You are designing the cooking surface of a round charcoal grill, for thinly sliced meat. It should offer at least 200 mm of cooking width and carry 30 N with less than 1 mm of sag.

All heights are from its seat, a flat ledge between radius 143.4 and 151.9 mm. Outside that a lip rises 3.5 mm. The plate lies there loose and must be lifted off while hot, with a hook.

The coals lie below, within radius 94.5 mm; the rim of their pot reaches radius 109.3 mm, at -4.2 mm. Round it runs a water trough, open from radius 109.3 to 140.5 mm, and most of the fat should end up in it. The fire's gas also has to leave through the plate: allow at least 5,500 mm2.

Users preheat it empty, when it may reach 420 C. Food must not stick, and it is washed after each meal. 30,000 are needed each year.

Fat has to run outward, so the plate is a dome of 600 mm radius that rises 11.4 mm above its brim. The crown also stiffens the 0.91 mm stainless 304 sheet: unpierced, it would sag about 0.05 mm under 30 N. The slots soften it, so that needs a test.

The dome runs into a gutter, lowest at radius 130 mm, over the trough. Twenty-eight teardrop slots drain it. They start at radius 116.5 mm, clear of the pot's rim, and end just inside the seat.

Twenty-four radial slots, 3 mm wide, let gas out over the coals. All the slots together give about 8,700 mm2. Four oblong ones, 32 x 6.5 mm, also take the lifting hook.

The cooking face, 222 mm across, has shallow cells, 0.15 mm deep, embossed between matched tools. They hold a ceramic non-stick coat below bare ribs, where tongs scrape less of it; PTFE would fail at 420 C.

At 302 mm across, the plate has 1.7 mm of play inside the lip when cold. Heated to 420 C right out to its edge, it would grow by about 2.1 mm and use that up. The edge would then climb the curve at the foot of the lip by less than 0.1 mm; as the lip leans outward, the plate wouldn't jam.

The model, in build123d:

```python
"""Plate."""

from math import asin, cos, degrees, hypot, radians, sqrt
from build123d import *

PLATE_D, PLATE_T = 302, 0.91
DOME_R, DOME_ANGLE = 600, 12
GUTTER_R, BRIM_BEND_R, BRIM_ANGLE = 25, 6, 22
CROWN_Z = PLATE_T + (DOME_R + GUTTER_R) * (1 - cos(radians(DOME_ANGLE))) - (GUTTER_R + BRIM_BEND_R) * (1 - cos(radians(BRIM_ANGLE)))
RAY_W, RAY_END, RAY_STARTS, RAY_COUNT = 3, 77, (16, 51, 33, 51), 24
OBLONG_L, OBLONG_W, OBLONG_AT = 32, 6.5, 131.5
TEARDROP = [(116.5, 1.3, 1.2), (127, 4.3, 30), (142.5, 4.3, 4)]  # half a teardrop: radius, half width, fillet
TEARDROP_ANGLES = [side + a for side in range(0, 360, 90) for a in range(15, 76, 10)]
COMB_R, CELL_D, CELL_PITCH = 105, 5, 5.8  # the cells hold the non-stick coat, under bare ribs
CELL_DEEP = 0.15
BAND_R, BAND_W = 109.75, 2.5


def drawn(line, thickness):
    """A round shell of sheet that lies under that line."""
    section = min((line.offset_2d(thickness, side=side) for side in (Side.LEFT, Side.RIGHT)), key=lambda loop: loop.bounding_box().max.Y)
    with BuildPart() as shell:
        with BuildSketch(Plane.XZ):
            with BuildLine():
                add(section)
            make_face()
        revolve(axis=Axis.Z)
    return shell.part


def honeycomb(pitch, radius):
    """Points on a hexagonal grid within a circle, in columns from front to back."""
    n = int(2 * radius / pitch)
    grid = [(i * pitch * sqrt(3) / 2, (j + i / 2) * pitch) for i in range(-n, n + 1) for j in range(-n, n + 1)]
    return [p for p in grid if hypot(*p) <= radius]


def plate_line():
    with BuildLine() as line:
        dome = JernArc((0, CROWN_Z), (1, 0), DOME_R, -DOME_ANGLE)
        gutter = JernArc(dome @ 1, dome % 1, GUTTER_R, DOME_ANGLE + BRIM_ANGLE)
        bend = JernArc(gutter @ 1, gutter % 1, BRIM_BEND_R, -BRIM_ANGLE)
        Line(bend @ 1, (PLATE_D / 2, PLATE_T))
    return line.wire()


def plate_slots():
    """Every slot of the plate as (angle, corners), each corner (x, y, fillet) before it is turned."""
    def both(half):
        return [(x, -y, r) for x, y, r in half] + half[::-1]

    def oblong(x0, x1, half_width):
        r = min(x1 - x0, 2 * half_width) / 2 - 0.05
        return both([(x0, half_width, r), (x1, half_width, r)])

    rays = [(k * 360 / RAY_COUNT, oblong(RAY_STARTS[k % 4], RAY_END, RAY_W / 2)) for k in range(RAY_COUNT)]
    lifts = [(a, oblong(OBLONG_AT - OBLONG_W / 2, OBLONG_AT + OBLONG_W / 2, OBLONG_L / 2)) for a in range(0, 360, 90)]
    return rays + lifts + [(a, both(TEARDROP)) for a in TEARDROP_ANGLES]


def cells(under=0):
    """The honeycomb and the band round it, as they are sunk into the dome's top face, or the face so far under it."""
    centre, radius = Vector(0, 0, CROWN_Z - DOME_R), DOME_R - under
    with BuildPart(mode=Mode.PRIVATE) as cell:
        with BuildSketch():
            RegularPolygon(CELL_D / 2, 8, major_radius=False, rotation=22.5)
        extrude(amount=CELL_DEEP, both=True)
    with BuildPart(mode=Mode.PRIVATE) as band:
        with BuildSketch(Plane.XZ):
            with Locations(Pos(0, centre.Z) * Rot(0, 0, -degrees(asin(BAND_R / DOME_R))) * Pos(0, radius)):
                Rectangle(BAND_W, 2 * CELL_DEEP)
        revolve(axis=Axis.Z)
    ways = [Vector(x, y, sqrt(DOME_R**2 - x**2 - y**2)) / DOME_R for x, y in honeycomb(CELL_PITCH, COMB_R)]
    return [band.solid(), *[Plane(centre + way * radius, (way.Z, 0, -way.X), way) * cell.solid() for way in ways]]


with BuildPart() as plate:
    add(drawn(plate_line(), PLATE_T))
    add(cells(), mode=Mode.SUBTRACT)  # they stand out as far underneath, which isn't drawn
    with BuildSketch():
        for angle, corners in plate_slots():
            with BuildLine(Rot(0, 0, angle)):
                FilletPolyline(*[c[:2] for c in corners], radius=[c[2] for c in corners], close=True)
            make_face()
    extrude(amount=2 * CROWN_Z, both=True, mode=Mode.SUBTRACT)

result = plate.part
```
